The inner front panel of an upright dispensing controller. It ties a moulded face to a sheet-metal case and backs the air controls. Sizes are from the case's centre line and underside.

- Case: 94 mm wide and 192 mm high inside. M3 screws come through both side walls at heights 33 and 168.5, 6.5 mm behind the moulded face's rear plane.
- Moulded face: rests on the panel with four bosses at x ±37, heights 11 and 185; 2.9 mm tapping screws from behind.
- Pressure regulator: 18 mm neck at x 22.5, height 45. Vacuum valve: 12 mm neck at x -20, height 45. Their nuts clamp face and panel together; users turn their knobs daily.
- Circuit board: 76 x 118 mm, centred at height 118, 2.5 mm in front of the panel. Its plugs point to the rear. The nozzles of its two air sensors point down, level with the panel; their tubes run down to height 81 and turn to the rear there. A flat cable passes 37 mm left of centre.
- Indoor bench use. 300 a year.

The panel must be flat in front and must take screws from the sides. A sheet with one ear folded back along each side does both. I use 1 mm steel, laser cut and powder coated; no tooling is needed at this volume.

The ears are 94 mm apart over their outer faces, so they lie against the case's walls. Each is 171 mm long and reaches 13 mm back, with its two nuts halfway. The nuts are clinched in, because nobody can hold a loose nut inside a closed case.

A window of 78 x 110 mm lets the board's plugs and tubes through. It is 2 mm wider than the board, so the flat cable also passes. It stops at height 68, which leaves about 14 mm of metal above the regulator's hole.

The neck holes are 18.4 and 12.4 mm. The bodies of the regulator and the valve bear on the steel round these holes, not on plastic.

CAD program (FreeCAD, mm):

```python
"""Controller front. Height runs along y, from the case's underside; z = 0 is the panel's front face."""

import FreeCAD as App
import Part
from FreeCAD import Vector

SHEET = 1.5
THIN = 1
CLEAR = {3: 3.4, 4: 4.5, 5: 5.5, 6: 6.6}  # ISO 273 medium
CLINCH_HOLE = 4.2  # for M3 clinch nuts and standoffs
DOWN = (0, 0, -1)
CASE_W = 97
CASE_H = 195
CASE_IN = CASE_W / 2 - SHEET
CASE_SCREWS_Y = (33, 168.5)
CASE_SCREWS_Z = (-6.5, -154.5)
PRESSURE_AT, PRESSURE_NECK, VACUUM_AT, VACUUM_NECK = (22.5, 45), 18, (-20, 45), 12
PANEL_BOSSES = [(x, y) for x in (-37, 37) for y in (11, 185)]
CARD = (76, 118)
CARD_Y = 118


def level(points, z):
    return [(x, y, z) for x, y in points]


def block(xs, ys, zs):
    return Part.makeBox(abs(xs[1] - xs[0]), abs(ys[1] - ys[0]), abs(zs[1] - zs[0]), Vector(min(xs), min(ys), min(zs)))


def holes(shape, points, way, d, depth):
    return shape.cut([Part.makeCylinder(d / 2, depth, Vector(*p), Vector(*way)) for p in points])


def pad(center, size, radius, depth):
    """A rounded rectangle, extruded upwards from its center."""
    x, y, z = center
    box = Part.makeBox(size[0], size[1], depth, Vector(x - size[0] / 2, y - size[1] / 2, z))
    return box.makeFillet(radius, [e for e in box.Edges if e.BoundBox.ZLength > depth / 2])


def fold(start, end, out, up, t=SHEET, outside=None):
    """A right-angled bend along the sharp outer corner from start to end; its flange faces out and rises along up."""
    outside = outside or 2 * t
    inside = outside - t
    start, end, out, up = [Vector(*v) for v in (start, end, out, up)]
    center = start + (up - out) * outside
    middle = (out - up).normalize()
    corner = Part.Wire([
        Part.Arc(center + out * outside, center + middle * outside, center - up * outside).toShape(),
        Part.makeLine(center - up * outside, center - up * inside),
        Part.Arc(center - up * inside, center + middle * inside, center + out * inside).toShape(),
        Part.makeLine(center + out * inside, center + out * outside),
    ])
    return Part.Face(corner).extrude(end - start)


def case_panel(way, screw):
    """A panel on z = 0 whose two ears, folded along way, take the screws through the case's side walls."""
    edge, ears = CASE_IN - 2 * THIN, (12, CASE_H - 12)
    sheet = pad((0, CASE_H / 2, min(way, 0) * THIN), (2 * edge, CASE_H - 4), 3, THIN)
    flanges = []
    for side in (-1, 1):
        flanges.append(fold((side * CASE_IN, ears[0], 0), (side * CASE_IN, ears[1], 0), (side, 0, 0), (0, 0, way), THIN))
        ear = block((side * CASE_IN, side * (CASE_IN - THIN)), ears, (way * 2 * THIN, way * 13))
        flanges.append(holes(ear, [(side * CASE_IN, y, screw) for y in CASE_SCREWS_Y], (-side, 0, 0), CLINCH_HOLE, THIN))
    return sheet.multiFuse(flanges).removeSplitter()


panel = case_panel(-1, CASE_SCREWS_Z[0])
panel = panel.cut(pad((0, CARD_Y + 5, -THIN), (CARD[0] + 2, CARD[1] - 8), 3, THIN))
panel = holes(panel, level([PRESSURE_AT], 0), DOWN, PRESSURE_NECK + 0.4, THIN)
panel = holes(panel, level([VACUUM_AT], 0), DOWN, VACUUM_NECK + 0.4, THIN)
panel = holes(panel, level(PANEL_BOSSES, 0), DOWN, CLEAR[3], THIN)

result = panel
Part.show(result)
```
